- Links the clamp of an underwater gripper to the ball mount that it swivels on.
- Datum: midway between the clamp's two M5 threads, which are 16 mm apart across the gripper. x runs along the gripper, away from its jaws.
- The clamp's flat back reaches 12.5 mm each way in x and 14 mm each way across.
- The ball's axis is at x = 39.5. Its foot, a rounded diamond 63 × 32 mm and 5 mm thick, lies on the opposite face with its long way along x. It has two holes 48.5 mm apart for M4 × 10 screws, put in from the ball's side.
- The clamp's M5 × 12 button screws go in from that side as well, and want 7 mm in the clamp.
- Load: 12 N at the jaws, 184 mm from the ball's axis.
- 500 a year, used in sea and fresh water.

All the screws come from one side and both neighbours are flat, so a flat plate does. The screws fix its thickness: M5 × 12 with 7 mm in the clamp leaves 5 mm, and M4 × 10 through the 5 mm foot fills a 5 mm thread.

Two 5.5 mm holes lie at x = 0, 8 mm to each side. Two M4 threads lie on the middle line at x = 15.25 and 63.75.

The plate is 46 mm wide where it backs the clamp. From x = 47.5 it tapers to 14 mm at its end, x = 70.5, which follows the diamond foot and leaves fewer corners to snag. The foot's tip ends level with it.

At the ball the load makes 12 × 0.184 = 2.2 N m. Across the first M4 hole that is at most 2,200 / (42 × 5² / 6) = 13 MPa, so 6061-T6 is ample. I cut it by laser, then drill and tap it. It stays bare.

CAD program (build123d, mm):

```python
"""Gripper plate. Here x runs along the gripper toward its jaws, opposite to the brief's x, and the brief's datum lies at x = -20.5.
The clamp lies against z = 0, the ball's foot on z = 5."""

import math
from build123d import *

UP = (0, 0, 1)
BELOW = (Align.CENTER, Align.CENTER, Align.MAX)
BOTH = (1, -1)
CLEAR = {2: 2.4, 2.5: 2.9, 3: 3.4, 4: 4.5, 5: 5.5, 6: 6.6, 10: 10.2}  # clearance holes by thread
BALL_HOLES = 48.5
GRIP_CLAMP_Z = (-33, -8)
GRIP_CLAMP_HOLES = 16
PLATE_T, PLATE_END, PLATE_HALF, PLATE_BALL_Z = 5, -91, 23, -60


def rounded(corners):
    """A polygon whose corners (x, y, radius) are filleted."""
    area = sum(a[0] * b[1] - b[0] * a[1] for a, b in zip(corners, corners[1:] + corners[:1]))
    with BuildSketch() as sketch:
        Polygon(*[c[:2] for c in (corners if area > 0 else corners[::-1])], align=None)
        for x, y, *radius in corners:
            if radius and radius[0]:
                fillet(sketch.vertices().sort_by_distance((x, y, 0))[0], radius[0])
    return sketch.sketch


def slab(corners, z0, z1, mode=Mode.ADD, taper=0):
    """Extrudes an outline from z0 to z1."""
    extrude(rounded(corners).moved(Pos(0, 0, z0)), abs(z1 - z0), dir=(0, 0, math.copysign(1, z1 - z0)), taper=taper, mode=mode)


def holes(d, depth, points, facing=UP):
    """Holes that start at the points, in a face that looks toward `facing`."""
    with Locations(*[Plane(p, z_dir=facing).location for p in points]):
        Cylinder(d / 2, depth, align=BELOW, mode=Mode.SUBTRACT)


GRIP_CLAMP_MID = sum(GRIP_CLAMP_Z) / 2

with BuildPart() as plate:
    end = GRIP_CLAMP_Z[1]
    slab([(end, -PLATE_HALF, 1), (end, PLATE_HALF, 1), (-68, PLATE_HALF, 2), (PLATE_END, 7, 3), (PLATE_END, -7, 3), (-68, -PLATE_HALF, 2)], 0,
        PLATE_T)
    holes(CLEAR[5], PLATE_T, [(GRIP_CLAMP_MID, s * GRIP_CLAMP_HOLES / 2, PLATE_T) for s in BOTH])
    holes(4, PLATE_T, [(PLATE_BALL_Z + s * BALL_HOLES / 2, 0, PLATE_T) for s in BOTH])

result = plate.part
```
